A bench stand for stereo microscopes needs 5,000 bases a year, each at most 230 x 270 mm and 1.2 kg, used at 5 to 40 °C and wiped with 70% alcohol. From its centre, with y toward the back, a 31.93 mm steel pillar with an M10 thread in its foot stands at y = 103 and brings in 4.8 N m from any side, while a 95 mm stage plate, 4.5 mm thick, lies flush at y = -56, square to the pillar within 0.2 degrees; one finger must tip it out, and its rim slopes in 8 degrees from mid-thickness to both faces. Two clip stems of 3.95 mm turn at x = ±51, y = 3, with E-clip grooves 14.8 mm below the top, and four 10 mm high rubber feet with M4 screws go at x = ±85, y = ±105.

The weight limit rules out a steel plate: 200 x 255 x 8 mm with an 85 mm opening weighs 2.8 kg. I die cast the base in A380 aluminium, 21 mm high, with 3 mm top and walls and ribs 11 mm deep, then powder coat it and mill the fits last. A coat of 0.06 mm a side would narrow the seat and the clip holes by 0.12 mm, and the pillar has only 0.07 mm of play, the clip stems 0.05 mm.

The pillar stands in a 32 mm seat, 5 mm deep, on a 6 mm floor. Its moment pulls the bolt with 4.8 / 0.016 = 300 N. Seat and stage recess are both milled from above, so one set-up can keep them square.

The recess is 95.6 mm across. Its ledge dips 1.5 mm at the front. Pressed there, the plate tips about the dip's ends, 35 mm in front of its centre, and its back edge rises 10 mm.

The 4 mm clip holes run through bosses that end 14 mm below the top, 0.8 mm short of the grooves. The foot bosses end level with them, so 3 mm of each foot shows.

CAD program (CadQuery, mm):

```python
"""Base."""

from math import cos, radians, sin, tan
import cadquery as cq

BASE_W, BASE_L, BASE_H, BASE_R, BASE_EDGE = 200, 255, 21, 27, 1.5
WALL, RIB, RIB_X, RIB_Z = 3, 2.2, 70, 7  # shell, ribs and the level of the ribs' edges
FOOT_X = 85
FOOT_Y = 105
FOOT_TAP = 8.5
PILLAR_Y, REACH = 103, 159
STAGE_Y = PILLAR_Y - REACH
PLATE_T = 4.5
RECESS_D = 95.6
DIP_W = 14.3
DIP_DEPTH = 1.5
DIP_ANGLE = 74
OPENING_D, SEAT_DEPTH, SEAT_FLOOR, BOLT_HOLE = 85, 5, 6, 11
FEET = [(x, y) for y in (-FOOT_Y, FOOT_Y) for x in (-FOOT_X, FOOT_X)]
SEAT_UNDER = BASE_H - SEAT_DEPTH - SEAT_FLOOR
STOCK = 0.5
CLIPS = [(-51, 3), (51, 3)]
CLIP_HOLE = 4
PILLAR_BORE = 32


def turned(*outline):
    """A round piece from its half section (radius, z)."""
    return cq.Workplane("XZ").polyline(outline).close().revolve(360, (0, 0, 0), (0, 1, 0))


def drilled(d, depth, tap, tap_depth):
    """A blind hole down from z = 0 with its drill point, and its thread at the major diameter."""
    mouth = [(tap / 2, 0), (tap / 2, -tap_depth), (d / 2, -tap_depth)]
    return turned((0, 0), *mouth, (d / 2, -depth), (0, -depth - 0.3 * d))


def drafted(d, z0, z1, draft, blend=0):
    """A cone of diameter d at z0 that narrows by its draft toward z1, where its edge may be blended."""
    cone = turned((0, z0), (d / 2, z0), (d / 2 - abs(z1 - z0) * tan(radians(draft)), z1), (0, z1))
    return cone.edges(">Z" if z1 > z0 else "<Z").fillet(blend) if blend else cone


def rounded(w, l, r):
    """A rectangle with rounded corners."""
    return cq.Sketch().rect(w, l).vertices().fillet(r).reset()


def base_casting():
    base = (
        cq.Workplane("XY")
        .placeSketch(rounded(BASE_W, BASE_L, BASE_R))
        .extrude(BASE_H, taper=1.5)
        .faces(">Z")
        .edges()
        .fillet(BASE_EDGE)
    )
    cavity = (
        cq.Workplane("XY")
        .placeSketch(rounded(BASE_W - 2 * WALL, BASE_L - 2 * WALL, BASE_R - WALL))
        .extrude(RIB_Z, taper=2)
    )
    inset = WALL + RIB_Z * tan(radians(2))
    cells = (  # between ribs and bosses
        rounded(BASE_W - 2 * inset, BASE_L - 2 * inset, BASE_R - inset)
        .push([(-RIB_X, 0), (RIB_X, 0)])
        .rect(RIB, BASE_L, mode="s")
        .push([(0, y) for y in (-FOOT_Y, STAGE_Y, CLIPS[0][1], FOOT_Y / 2, FOOT_Y)])
        .rect(BASE_W, RIB, mode="s")
        .push([(x, STAGE_Y + BASE_L / 2) for x in (-12, 12)])
        .rect(RIB, BASE_L, mode="s")
        .push([(0, PILLAR_Y)])
        .circle(PILLAR_BORE / 2 + 2.7, mode="s")
        .push([(0, STAGE_Y)])
        .circle(RECESS_D / 2 + WALL, mode="s")
        .push(FEET + CLIPS)
        .circle(4.5, mode="s")
        .reset()
        .clean()
        .vertices()
        .filter(lambda v: min(abs(abs(v.X) + BASE_R - BASE_W / 2), abs(abs(v.Y) + BASE_R - BASE_L / 2)) > 0.01)
        .fillet(1.6)
        .reset()
    )
    pockets = (
        cq.Workplane("XY", origin=(0, 0, RIB_Z))
        .placeSketch(cells)
        .extrude(BASE_H - WALL - RIB_Z, taper=2)
        .faces(">Z")
        .edges()
        .fillet(0.8)
    )
    base = base.cut(cavity).cut(pockets)
    for cone in (
        drafted(RECESS_D - 2 * STOCK, BASE_H, BASE_H - PLATE_T + STOCK, 4, 1),
        drafted(RECESS_D, RIB_Z, BASE_H - PLATE_T - WALL, 3, 1),
        drafted(OPENING_D, RIB_Z, BASE_H, 3),
    ):
        base = base.cut(cone.translate((0, STAGE_Y, 0)))
    for cone in (
        drafted(PILLAR_BORE - 2 * STOCK, BASE_H, BASE_H - SEAT_DEPTH + STOCK, 4, 1),
        drafted(PILLAR_BORE, RIB_Z, SEAT_UNDER, 5, 1),
        drafted(BOLT_HOLE + 1.5, RIB_Z, BASE_H, 3),
    ):
        base = base.cut(cone.translate((0, PILLAR_Y, 0)))
    return base


top = cq.Workplane("XY", origin=(0, 0, BASE_H))
base = base_casting().copyWorkplane(top).pushPoints([(0, STAGE_Y)]).hole(RECESS_D, PLATE_T)

# the dip: an arc slot along the recess wall
dip_r = (RECESS_D - DIP_W) / 2
outer, inner = dip_r + DIP_W / 2, dip_r - DIP_W / 2
s, c = sin(radians(DIP_ANGLE / 2)), cos(radians(DIP_ANGLE / 2))
end_x, end_y = dip_r * s + DIP_W / 2 * c, -dip_r * c + DIP_W / 2 * s
dip = (
    cq.Workplane("XY", origin=(0, STAGE_Y, BASE_H - PLATE_T))
    .moveTo(-outer * s, -outer * c)
    .threePointArc((0, -outer), (outer * s, -outer * c))
    .threePointArc((end_x, end_y), (inner * s, -inner * c))
    .threePointArc((0, -inner), (-inner * s, -inner * c))
    .threePointArc((-end_x, end_y), (-outer * s, -outer * c))
    .close()
    .extrude(-DIP_DEPTH)
)
base = base.cut(dip)

base = base.copyWorkplane(top).pushPoints([(0, PILLAR_Y)]).hole(PILLAR_BORE, SEAT_DEPTH)
base = base.copyWorkplane(top).pushPoints(CLIPS).hole(CLIP_HOLE)

foot_hole = drilled(3.3, FOOT_TAP + 2, 4, FOOT_TAP).rotate((0, 0, 0), (1, 0, 0), 180)
for x, y in FEET:
    base = base.cut(foot_hole.translate((x, y, RIB_Z)))

result = base
```
